Each lift boom of a vertical take-off drone hangs under the wing from two spars, and this piece ties it to the front one. The spar is a carbon tube of 20 mm running spanwise; the boom, also a 20 mm carbon tube, crosses it at right angles with its axis 31.94 mm lower, and is held from below by a cap 12 mm long with two M3 x 12 screws 30 mm apart across the boom, whose heads bear on 5 mm ears that stay 1 mm from this piece. With one rotor at full thrust and the other idle, the boom pushes up with as much as 450 N or pulls down with 360 N; the wing skin's inside lies 15 mm above the spar's axis, and 200 pieces are needed a year.

Both tubes must cross squarely at a set height, or the rotors stand crooked, so I mill the piece from 6061 aluminium and machine both seats into it.

A ring of 12 mm radius surrounds the spar, 3 mm clear of the skin. Its bore is 20.1 mm, which leaves a thin glue line, with chamfered mouths so that the tube finds its way. The foot narrows to 12 mm along the boom, the length of the cap, and ends in a half-round seat of 20 mm.

The piece is 38 mm wide. That leaves 2.5 mm of metal outside each thread, and about 2,400 mm² of glue round the spar. The boom pushes across the tube, so 450 N bears on 20 x 38 = 760 mm², which is only 0.6 MPa. The ring's two walls, 1.95 x 38 mm each, see about 2.4 MPa of direct pull at 360 N.

The M3 threads are 9 mm deep. The screws reach 6 mm into them, two diameters, and never bottom.

The part in build123d (millimetres):

```python
"""Front hanger."""

import math
from build123d import *

LEAD_IN = 0.4  # chamfer on what slides into a bore, and on reamed bores
WING_Z = 220  # leading edge above the floor
INCIDENCE = 2.9
SPARS = [(80, 12), (150, 9.3)]  # x and z of the main and the rear spar
CENTRE_TUBES = [(20, 16), (10, 8)]  # outside, bore
BOOM_Z = 196
BOOM_TUBE = (20, 17)
BOOM_DOWEL = (3, 8, 5.5)  # in the rear hanger, it sets the motors upright: diameter, length, depth in the hanger
HANGER_W, HANGER_FOOT, HANGER_RINGS = 38, 12, (12, 7.5)
CLAMP_PITCH = 30
CLAMP_GAP = 1
SIDES = (-1, 1)  # left, right
WING = Location((0, 0, WING_Z), (0, INCIDENCE, 0))
FLIP = Rotation(180, 0, 0)
SPAR_POINTS = [(WING * Pos(x, 0, z)).position for x, z in SPARS]  # in the aircraft's frame


def hanger_outline(k):
    """In the XY plane, about the spar: a ring and the foot that reaches down to the boom."""
    ring, drop = HANGER_RINGS[k], round(SPAR_POINTS[k].Z - BOOM_Z - CLAMP_GAP / 2, 2)
    reach = math.hypot(HANGER_FOOT / 2, drop)
    turn = math.atan2(-drop, HANGER_FOOT / 2) + math.acos(ring / reach)
    x, y = ring * math.cos(turn), ring * math.sin(turn)
    return Face(Wire([Edge.make_three_point_arc((x, y), (0, ring), (-x, y)), *Wire.make_polygon([(-x, y), (-HANGER_FOOT / 2, -drop), (HANGER_FOOT / 2, -drop), (x, y)], close=False).edges()]))


def hanger_drop(k):
    """From the spar's axis down to the boom's."""
    return round(SPAR_POINTS[k].Z - BOOM_Z, 2)


HANGER_TAP, HANGER_DRILL = 9, 11.5
HANGER_BORES = [d + 0.1 for d, _ in CENTRE_TUBES]  # glue line
DOWEL_HOLE = BOOM_DOWEL[0] + 0.1
k = 0

with BuildPart() as body:
    with BuildSketch(Plane.XZ):
        add(hanger_outline(k))
        Circle(HANGER_BORES[k] / 2, mode=Mode.SUBTRACT)
    extrude(amount=HANGER_W / 2, both=True)
    chamfer([edge for edge in body.edges().filter_by(GeomType.CIRCLE) if edge.is_closed and abs(edge.arc_center.Y) > 1], LEAD_IN)
    with BuildSketch(Plane.YZ):
        with Locations((0, -hanger_drop(k))):
            Circle(BOOM_TUBE[0] / 2)
    extrude(amount=20, both=True, mode=Mode.SUBTRACT)
    with Locations(*(Pos(0, side * CLAMP_PITCH / 2, CLAMP_GAP / 2 - hanger_drop(k)) * FLIP for side in SIDES)):
        Hole(1.5, HANGER_TAP)  # M3
        Hole(1.25, HANGER_DRILL)
    if k:
        with Locations(Pos(0, 0, -hanger_drop(k)) * FLIP):
            Hole(DOWEL_HOLE / 2, BOOM_TUBE[0] / 2 + BOOM_DOWEL[2])

result = body.part
```
